Design the leg of a 195 g two-legged toy. Coordinates in mm are (forward, up) from the middle of the sole's underside.

- Knee (-16, 48.5): an M3 screw clamps a brass sleeve to your inner face.
- Hip (20, 90.5): you turn on a fixed brass sleeve, 4.5 across, with 3.3 free between flange and washer.
- Foot: 1 mm steel under your lower edge, with a tab 25 wide and 11 high on your outer face, bent up with an inside radius of 0.8. M2 screws at (±6.25, 6). The foot is set 1 degree toe up.
- In your layer, a screw head 5.6 across sweeps an arc about the hip from (-9, 92) to (-6, 78).

On one foot on a level floor, the robot's weight acts up to 34 mm to the side: 65 mN m of roll between foot and knee. Dry use; the leg is the toy's most visible piece. 60,000 a year, the same piece for both sides.

The hip's 3.3 mm gap sets a 3 mm plate with 0.3 mm of end play. It turns there in a 4.7 mm hole; the knee has a plain 3.2 mm hole for its clamped sleeve. The plate is moulded in ABS.

Roll bends the plate across its thin direction, so the shank is wide. At its narrowest, just below the knee, it is about 33 mm, which gives 65/(33 x 3²/6) = 1.3 MPa and at most 0.9 degrees of flex over 40 mm.

Above the knee the plate narrows to about 20 mm and slants forward to the hip. That leaves the space behind it to the sweeping screw head, which clears the edge by about 4 mm.

The lower edge, flat for about 35 mm between its rounded corners, stands on the foot and sets its 1 degree, so the two screws needn't. The plate is symmetrical about its middle plane, with 0.8 mm rounding on both faces, which also lets the lower edge sit in the foot's bend. One mould, parted on that plane, therefore serves both sides.

The model, in CadQuery:

```python
"""Leg."""

import cadquery as cq

PLATE_T = 3
EDGE_R = 0.8  # rounding of the outline on both faces
M2_HOLE, M3_HOLE = 2.2, 3.2
KNEE, HIP = (-16, 48.5), (20, 90.5)  # on the leg, from the middle of the sole
SLEEVE_D = 4.5
RUN_PLAY = 0.2
PIVOT_HOLE = SLEEVE_D + RUN_PLAY
FOOT_T = 1
FOOT_SCREWS = [(-6.25, 6), (6.25, 6)]
FOOT_RAKE = 1  # toe up on the leg
LEG_SOLE = [(-21.5, FOOT_T, 1), (22.5, FOOT_T, 5.5)]  # in the foot's axes; this edge stands on the foot and sets its rake
LEG_OUTLINE = [(13, 27.2, 55), (-4, 43, 3.5), (30.6, 75.5, 10), (30.6, 100.5, 11.4),
               (7.5, 100.5, 11.4), (7.5, 80.5, 3), (-21.8, 54.7, 5), (-41.7, 53.2, 8.7), (-20.2, 14, 10)]


def pitched(at, angle):
    """A frame at (u, v) in the middle plane, nose up by the angle."""
    return cq.Location((at[0], 0, at[1]), (0, 1, 0), -angle)


SOLE = pitched((0, 0), FOOT_RAKE)


def rounded(corners):
    """An outline through corners (x, y, radius)."""
    points = [c[:2] for c in corners]
    outline = cq.Sketch().polygon(points + points[:1])
    for x, y, radius in corners:
        outline = outline.vertices(cq.selectors.NearestToPointSelector((x, y, 0))).fillet(radius).reset()
    return outline


def on_leg(x, z, *radius):
    """A point of the foot, in the leg's axes."""
    at = (SOLE * cq.Location((x, 0, z))).toTuple()[0]
    return at[0], at[2], *radius


leg = (
    cq.Workplane("XY", origin=(0, 0, -PLATE_T / 2))
    .placeSketch(rounded([on_leg(*corner) for corner in LEG_SOLE] + LEG_OUTLINE))
    .extrude(PLATE_T)
    .faces("|Z").edges().fillet(EDGE_R)
    .faces(">Z").workplane(origin=(0, 0, 0))
    .pushPoints([HIP]).hole(PIVOT_HOLE)
    .pushPoints([KNEE]).hole(M3_HOLE)
    .pushPoints([on_leg(*at) for at in FOOT_SCREWS]).hole(M2_HOLE)
)

result = leg
```
